- Clamps the frame of a prosthetic hand to its wrist stud, and lets the thumb's return cord through.
- From the top down: a frame floor 3.2 mm thick with an 8.1 mm hole, then the stud, whose 5/16-24 UNF thread runs from 7.7 to 17.8 mm below the floor's top.
- It must go in from above, between cheeks 9.6 mm apart. On the floor there is a round pocket, 12.4 mm across and 3 mm high.
- Once it is in, only its lower end can be reached by a tool.
- The cord is 4 mm thick when slack. It arrives from the side, turns down through this part, and moves at every stroke. Its end ring, 6.2 mm across, bears on the lower end.
- The joint needs 2.0 kN of clamping force.
- Washed daily; 400 a year.

The tool can only come from below, so the drive is in the tip: a 4.06 mm hex socket, 4.5 mm deep, for a 4 mm key. Tightened to 4 N m, the screw pulls 4/(0.2 × 0.00794) = 2.5 kN, against 2.0 needed.

The head is 12 mm round, with two flats 9.3 mm apart. It slips between the cheeks and turns freely in the pocket, where its 2.5 mm height leaves 0.5 mm.

A 4.2 mm bore passes the cord. Its upper end is a bell mouth of 2.3 mm radius, about the largest that fits: it opens to 8.8 mm, inside the flats. That is a tight bend for this cord, so the screw is tumbled smooth.

Free-cutting 303 suits turning and stands washing. The first 7 mm under the head have no thread.

One weak spot: the socket's corners reach only 0.24 mm outside the bore, so the tightening torque must be tried on samples.

CAD program (build123d, mm):

```python
"""Wrist screw."""

from build123d import *

TIE_D = 7.94
TIE_L = 17.5
TIE_LEAD = 0.7
TIE_HEAD_D, TIE_HEAD_H, TIE_FLATS = 12, 2.5, 9.3  # the flats let the head through the slot
TIE_KEY, TIE_KEY_L = 4.06, 4.5  # a socket in its tip takes a 4 mm hex key, through the end of the stud
TIE_BORE, TIE_FLARE = 4.2, 2.3  # passage of the elastic cord, and the radius of its bell mouth, which ends inside the flats
BREAK = 0.3  # lead-in of small parts
ON_FLOOR = (Align.CENTER, Align.CENTER, Align.MIN)
HANGING = (Align.CENTER, Align.CENTER, Align.MAX)

with BuildPart() as screw:
    Cylinder(TIE_HEAD_D / 2, TIE_HEAD_H, align=ON_FLOOR)
    Cylinder(TIE_D / 2, TIE_L, align=HANGING)
    chamfer(screw.edges().sort_by(Axis.Z)[0], TIE_LEAD)
    with BuildSketch(Plane.XZ):
        with Locations((0, TIE_HEAD_H)):
            Rectangle(TIE_BORE / 2, TIE_HEAD_H + TIE_L, align=(Align.MIN, Align.MAX))
            Rectangle(TIE_BORE / 2 + TIE_FLARE, TIE_FLARE, align=(Align.MIN, Align.MAX))
        with Locations((TIE_BORE / 2 + TIE_FLARE, TIE_HEAD_H - TIE_FLARE)):
            Circle(TIE_FLARE, mode=Mode.SUBTRACT)
    revolve(mode=Mode.SUBTRACT)
    chamfer(screw.edges().group_by(Axis.Z)[0].sort_by(SortBy.RADIUS)[0], BREAK)
    with BuildSketch(Plane.XY.offset(-TIE_L)):
        RegularPolygon(TIE_KEY / 2, 6, major_radius=False)
    extrude(amount=TIE_KEY_L, mode=Mode.SUBTRACT)
    Box(2 * TIE_HEAD_D, TIE_FLATS, 3 * TIE_L, mode=Mode.INTERSECT)

result = screw.part
```
